Below the rods, the long side of a foosball table holds the leg fixings and the opening where players pick up the ball. Design that lower board.

Datum: mid-length, at playing-surface height; seen from inside, x right, z up.
- Spans z = −293 to −38, 1,414 mm long outside; meets 18 mm end panels in 45° mitres. The board above is 18 mm thick, with 8 mm dowels at x = ±180 and ±540.
- A lined pocket, 163 x 86 mm outside with 7 mm corners, centred at (0, −91).
- Bulkheads at x = ±108 to ±126, from z = −180 upward, enter the inner face by 6 mm.
- So do the 25 mm leg boards, z = −268 to −243, from x = ±545 to the ends. They carry the table's 100 kg and a leaning player's 800 N.
- Corner blocks take 4 mm wood screws at (−669, −168), (−669, −48), (669, −193) and (669, −73).
- 600 a year, for indoor use.

An 18 mm MDF board matches the one above, so a single facing can cover both. It is sawn with mitred ends and routed from its inner face.

The leg boards matter most, as the weight of table and player goes through them. They sit in housings 7 mm deep that run out through the mitres. The boards enter by only 6 mm, so the corners close first, and 11 mm of panel stays behind them. The bulkhead housings have the same depth and run out at the top edge. All are 0.3 mm wider than their boards, for glue.

The pocket opening is cut right through to the lining's outside size. It leaves a bridge only 10 mm high under the joint with the upper board, so that joint must be glued along its whole length.

Four dowel holes, 16 mm deep, are all clear of the pocket. The screw pilots are 2.8 mm across and 16 mm deep, so they stop 2 mm short of the outer face.

The part in CadQuery (millimetres):

```python
"""Lower side."""

import cadquery as cq

LENGTH = 1416
BOTTOM = -293
FACING = 1
CORE_L = LENGTH - 2 * FACING
PLANK_Z = -38  # under its veneer a side is two dowelled boards, each of which fits the router
BOARD = 18
THICK = 25
HOUSING, GLUE_GAP, END_PLAY = 6, 0.3, 1  # how far a board enters its housing, and its play across and at each end
HOUSING_DEPTH = HOUSING + END_PLAY
FACED = BOARD + FACING  # the field and the walls round it are MDF under a hard laminate
INSIDE_X = CORE_L / 2 - BOARD
POCKET_W, POCKET_H, POCKET_R, POCKET_Z, RIM = 161, 84, 6, -91, 1
LANE_W = 216
BULKHEAD_X = LANE_W / 2 + BOARD
BULKHEAD_Z = -180
LEG_BOARD_W, LEG_BOARD_Z = 150, BOTTOM + 25
LEG_BOARD_X, LEG_BOARD_MID = INSIDE_X + HOUSING - LEG_BOARD_W, LEG_BOARD_Z + THICK / 2
BLOCK, BLOCK_Z = 40, LEG_BOARD_Z + THICK
BLOCK_SCREWS = {0: (75, 195), 90: (50, 170)}  # the way they point: their heights on the corner block
SCREW_PILOT = 2.8
PILOT_DEPTH = 16
DOWEL_D = 8
DOWEL_DEPTH = 16
DOWELS_X = (-540, -180, 180, 540)
SIGNS = (-1, 1)

SIDE_PILOTS = [(s * (INSIDE_X - BLOCK / 2), BLOCK_Z + z) for s, heights in zip(SIGNS, BLOCK_SCREWS.values()) for z in heights]


def housings(centres, length, thickness, angle=0):
    """Round-ended slots, length being between the centres of their ends."""
    width = thickness + GLUE_GAP
    return (
        cq.Workplane("XY", origin=(0, 0, BOARD))
        .pushPoints(centres)
        .slot2D(length + width, width, angle)
        .extrude(-HOUSING_DEPTH)
    )


def wall(length, low, high, mitre=0):
    """An upright board, lying on its outer face."""
    return (
        cq.Workplane("XZ", origin=(0, high, 0))
        .polyline([(-length / 2, 0), (length / 2, 0), (length / 2 - mitre, BOARD), (-length / 2 + mitre, BOARD)])
        .close()
        .extrude(high - low)
    )


bulkhead_housings = housings(
    [(s * (BULKHEAD_X - BOARD / 2), (BULKHEAD_Z - FACED) / 2) for s in SIGNS], -FACED - BULKHEAD_Z, BOARD, 90
)
leg_board_housings = housings(
    [(s * (LEG_BOARD_X + LENGTH / 2) / 2, LEG_BOARD_MID) for s in SIGNS], LENGTH / 2 - LEG_BOARD_X, THICK
)
pocket_opening = (
    cq.Workplane("XY", origin=(0, POCKET_Z, 0))
    .box(POCKET_W + 2 * RIM, POCKET_H + 2 * RIM, BOARD, centered=(True, True, False))
    .edges("|Z")
    .fillet(POCKET_R + RIM)
)
dowel_seats = (
    cq.Workplane("XZ", origin=(0, PLANK_Z, BOARD / 2))
    .pushPoints([(x, 0) for x in DOWELS_X])
    .circle(DOWEL_D / 2)
    .extrude(DOWEL_DEPTH)
)
pilots = (
    cq.Workplane("XY", origin=(0, 0, BOARD))
    .pushPoints(SIDE_PILOTS)
    .circle(SCREW_PILOT / 2)
    .extrude(-PILOT_DEPTH)
)

result = (
    wall(CORE_L, BOTTOM, PLANK_Z, mitre=BOARD)
    .cut(bulkhead_housings)
    .cut(leg_board_housings)
    .cut(pocket_opening)
    .cut(dowel_seats)
    .cut(pilots)
)
```
